A wooden rotor blade is thinner at its root than the fork that holds it. Design the filler that goes on each side of the root, bonded to the blade so that it cannot get lost when the blade comes off.

Measured along the blade bolt, the root with its metal plates is 16 mm thick, and a steel bush of 12 mm outside diameter sticks out to 26.2 mm overall. Allow a 0.1 mm glue line on each side. The fork's flat cheeks are 30 mm wide and end 14 mm outboard of the bolt's centre.

The blade's outward pull goes through bush and bolt. The filler only keeps the blade from tipping: at rest it droops with about 3 N m. Two per blade, two blades, 100 machines: 400 a year.

Length first: (26.2 − 16) / 2 − 0.1 = 5.0 mm, so that the spacer ends level with the bush. The bore is 12.05 mm, which slides over the bush and leaves a thin film for adhesive.

The outside diameter is the real choice. A drooping blade leans on opposite edges of the two spacers, so a wider ring lowers the force: 3,000 / 26 = 115 N at 26 mm. That is also about as wide as the cheek allows, since the spacer reaches 13 mm outboard of the bolt and the cheek ends at 14.

The load is light, so 6061 is strong enough and weighs a third of steel. The ring is turned from 28 mm bar with 0.3 mm chamfers on its outer edges, and anodised to give the adhesive a sound surface.

The part in OpenSCAD (millimetres):

```openscad
// Root spacer.

$fn = 96;

GRIP_GAP = 26.3;
BLADE_ROOT = 13;
ROOT_PLATE_T = 1.5;
BUSH_D = 12;
ROOT_PLAY = 0.1;  // of a blade's bush in its fork
GLUE_LINE = 0.1;  // under each root plate, drawn shut

ROOT_STACK = BLADE_ROOT + 2 * ROOT_PLATE_T;

module sleeve(outside, bore, length, chamfer = 0.3) {
    rotate_extrude()
        polygon([
            [bore / 2, 0],
            [outside / 2 - chamfer, 0],
            [outside / 2, chamfer],
            [outside / 2, length - chamfer],
            [outside / 2 - chamfer, length],
            [bore / 2, length]
        ]);
}

sleeve(26, BUSH_D + 0.05, (GRIP_GAP - ROOT_PLAY - ROOT_STACK) / 2 - GLUE_LINE);
```
